A paint spray gun's needle, 2.5 mm thick, slides up to 2.2 mm at each pull of the trigger, and this piece keeps paint from leaking back along it. It sits in a 7 mm pocket whose floor is a 118° drill point with a 3 mm hole for the needle. Measured forward from the rim of that drill point, the pocket is plain for 2.5 mm, and an M8 x 1 thread follows. A hollow screw in this thread presses on the piece with a 118° conical mouth, 6.3 mm across at its rim, and can be tightened later to take up wear. Paint and washing solvent wet the piece, under only the small pressure of the paint above. 50,000 a year are needed.

PTFE resists paint and solvent, slides easily on steel and creeps under pressure, which here helps it to close on the needle. The piece is turned from 8 mm rod.

Both ends are cones that match the 118° of pocket and screw. When the screw presses, the cones turn part of its push inward, onto the needle. The ends are alike, so the piece cannot go in the wrong way round.

The outside is 6.95 mm, to slip into the 7 mm pocket, and the bore is 2.5 mm, the needle's own size. The edge is about 2.5 mm long, as the plain part of the pocket, and the cones bring the length at the bore to 4.9 mm. They end at 3 mm across, which leaves a narrow flat rather than a feather edge.

CAD program (FreeCAD, mm):

```python
"""Packing."""

import FreeCAD as App
import Part
from FreeCAD import Vector
from math import radians, tan

CORE = 7  # M8 x 1
PLAY = 0.05
HSS = 118


def point(d, angle=HSS):
    """The length of a drill's point."""
    return round(d / 2 * tan(radians(90 - angle / 2)), 6)


ROD_D = 2.5
ROD_CLEAR = 3
PACKING_LENGTH = 2.5


def packing_profile(core):
    cone = [(d, -point(core - d)) for d in (ROD_CLEAR, core - PLAY)]
    return [*cone, *[(d, PACKING_LENGTH - z) for d, z in cone[::-1]]]


profile = packing_profile(CORE)

points = [Vector(d / 2, 0, z) for d, z in [(ROD_D, profile[0][1]), *profile, (ROD_D, profile[-1][1])]]
face = Part.Face(Part.makePolygon([*points, points[0]]))
packing = face.revolve(Vector(0, 0, 0), Vector(0, 0, 1), 360)

result = packing
Part.show(result)
```
